An air shower's door is 45 mm thick and has a pane in each skin. Looking through at an angle, one sees the door's core between the panes. A bright lining must cover it.

- Each pane sits in a rubber ring. The ring's inner edge measures 610 x 1150 mm with corners of R35.
- The backs of the two rings face each other, 33 mm apart, and the lining bridges them.
- The core's cut edge lies outside a 650 x 1190 mm outline.
- The lining goes in from one side, before the second ring and pane.
- It carries no load, but must not rattle or show a raw edge.
- Nobody can clean it later, so it must not rust or shed.
- Two doors make up one product; 600 doors are built a year.

The lining is a band 33 mm wide in 1 mm stainless 304, polished to a mirror before it is shut in.

It stands just outside the rubber's inner edge: its inner face is 1 mm back from that edge all round. Both cut edges therefore land on rubber and stay out of sight, and adhesive there stops any rattle. The outside measures 614 x 1154 mm with corners of R37, well clear of the core.

A closed ring would need a weld, ground and polished on the face that shows. I split the band at mid-height into two equal halves instead, each a U with two rolled corners. They are cut flat by laser as plain strips and rolled. Each half stops 0.1 mm short of the middle, which leaves a joint of 0.2 mm on the straight sides.

With two halves a window and two doors, a product takes four.

The model, in CadQuery:

```python
"""Window liner. Half of the bright band between the two gaskets."""

import cadquery as cq

T = 1
DOOR_T = 45
WINDOW_W, WINDOW_H, WINDOW_R = 650, 1190, 55
BORDER = 20
GLAZING_PROUD, GLAZING_T = 2, 8


def window(inset):
    """The window's outline, so far inside the rubber ring's outer edge."""
    return (
        cq.Sketch()
        .rect(WINDOW_W - 2 * inset, WINDOW_H - 2 * inset)
        .vertices()
        .fillet(WINDOW_R - inset)
        .reset()
    )


depth = DOOR_T / 2 - GLAZING_T + GLAZING_PROUD

outer = cq.Workplane("XY").placeSketch(window(BORDER - 2 * T)).extrude(depth, both=True)
inner = cq.Workplane("XY").placeSketch(window(BORDER - T)).extrude(depth, both=True)
half = cq.Workplane("XY", origin=(0, 0.1, 0)).box(
    WINDOW_W, WINDOW_H, 2 * depth, centered=(True, False, True)
)

result = outer.cut(inner).intersect(half)
```
